- Holds the fixed end of a small cable chain in front of a vertical slide, from a plate above it.
- Datum: front edge of that plate's underside; x forward, y sideways from the column's middle, z up.
- Plate: M4 screws come down through it at x -23 and -8, y 90.
- Chain: its end tab bears on a face at y 86, with M5 screws at x 61 and 111, z -217.
- The slide travels down from its top position. There its top edge is at z -22, its front face at x -3. A rib on it fills y 62 to 82, out to x 42.
- A block on the slide, y 84 to 98, stops at z -237. A cover runs at y 98.
- The chain and its lines pull 50 N down.
- 12 a year.

Between the chain's face at y 86 and the cover at 98 there is room for a flat plate and little else. I take 8 mm of 6061, which leaves 4 to the cover and 4 to the rib, and mill the outline.

The shape steps over the slide. A foot 17 deep lies under the top plate, 5 above the slide's highest position. A stem 30 wide drops 7 in front of the slide's face, and an arm 50 high reaches forward to the chain. Its lower edge is at z -235, 2 above the block at the top of the stroke.

The foot carries the most. At the front screw the moment is 50 x 94 = 4.7 Nm, and the hole leaves a section modulus of about 225 mm³, which gives 21 MPa. The M4 threads go 12 deep into its upper edge. The M5 holes for the chain are tapped right through. Inside corners have a radius of 6, for a 12 mm cutter.

CAD program (build123d, mm):

```python
"""Chain hanger. Reaches from the top plate over the slide, down to the Z chain's fixed end.

The axes point as in the brief, but its datum lies at x -112, y -90, z 720 here; y = 0 is the middle of the hanger's thickness.
"""

from build123d import *

CHAIN_TAB = 30
CHAINS = {"X": (114, 118, 50), "Y": (96, 118, 30), "Z": (76, 86, 22)}  # wide, outer radius, high
SADDLE_Z = (-125, 720)
Z_CHAIN_AT, Z_CHAIN_ENDS = (-26, 697), (518, 603)
HANGER_T, HANGER_XS, HANGER_ZS, HANGER_SCREW_XS = 8, (-142, -108, -78), (485, 535, 703), (-135, -120)
THREADS = {3: (0.5, 2.5, 3.4, 6.5, 2.5), 4: (0.7, 3.3, 4.5, 8, 3), 5: (0.8, 4.2, 5.5, 9.5, 4), 6: (1, 5, 6.6, 11, 5), 8: (1.25, 6.8, 9, 14, 6),
    10: (1.5, 8.5, 11, 18, 8), 12: (1, 11, 13, 20, 10), 20: (2.5, 17.5, 22, 33, 17)}
WAYS = {"+x": (1, 0, 0), "-x": (-1, 0, 0), "+y": (0, 1, 0), "-y": (0, -1, 0), "+z": (0, 0, 1), "-z": (0, 0, -1)}
BELOW = (Align.CENTER, Align.CENTER, Align.MAX)
CUT = Mode.SUBTRACT


def on(way, level, points=((0, 0),)):
    """Places on the face that looks along way at that level; a point is the two other coordinates, in the order x, y, z."""
    k = "xyz".index(way[1])
    return [Location(Plane((*p[:k], level, *p[k:]), x_dir=(0, 1, 0) if k == 0 else (1, 0, 0), z_dir=WAYS[way])) for p in points]


def row(values, across=0):
    return [(v, across) for v in values]


def both(size):
    return -size / 2, size / 2


def drill(places, d, depth):
    with Locations(*places):
        Cylinder(d / 2, depth, align=BELOW, mode=CUT)


def tap(places, thread, depth):
    """Blind tapped holes: the drill runs on past the thread."""
    drill(places, thread, depth)
    drill(places, THREADS[thread][1], depth + 2.5 * THREADS[thread][0])


def outline(plane, points):
    """A polygon; a third number in a point rounds that corner."""
    with BuildSketch(plane) as section:
        Polygon(*(p[:2] for p in points), align=None)
        for x, y, r in (p for p in points if len(p) == 3):
            fillet(section.vertices().sort_by_distance((x, y, 0))[0], r)
    return section.sketch


def tab_holes(axis):
    return both(CHAINS[axis][0] - 26)


def z_tab_holes(end):
    return [(Z_CHAIN_AT[0] + x, Z_CHAIN_ENDS[end] - CHAIN_TAB / 2) for x in tab_holes("Z")]


Z_CHAIN_FRONT = Z_CHAIN_AT[0] + CHAINS["Z"][0] / 2

with BuildPart() as hanger:
    (x0, x1, x2), (z0, z1, z2), top = HANGER_XS, HANGER_ZS, SADDLE_Z[1]
    extrude(outline(Plane.XZ, [(x0, top), (x0, z2), (x1, z2, 6), (x1, z0), (Z_CHAIN_FRONT, z0), (Z_CHAIN_FRONT, z1), (x2, z1, 6), (x2, top)]),
        HANGER_T / 2, both=True)
    tap(on("+z", top, row(HANGER_SCREW_XS)), 4, 12)
    drill(on("+y", HANGER_T / 2, z_tab_holes(0)), 5, HANGER_T)

result = hanger.part
```
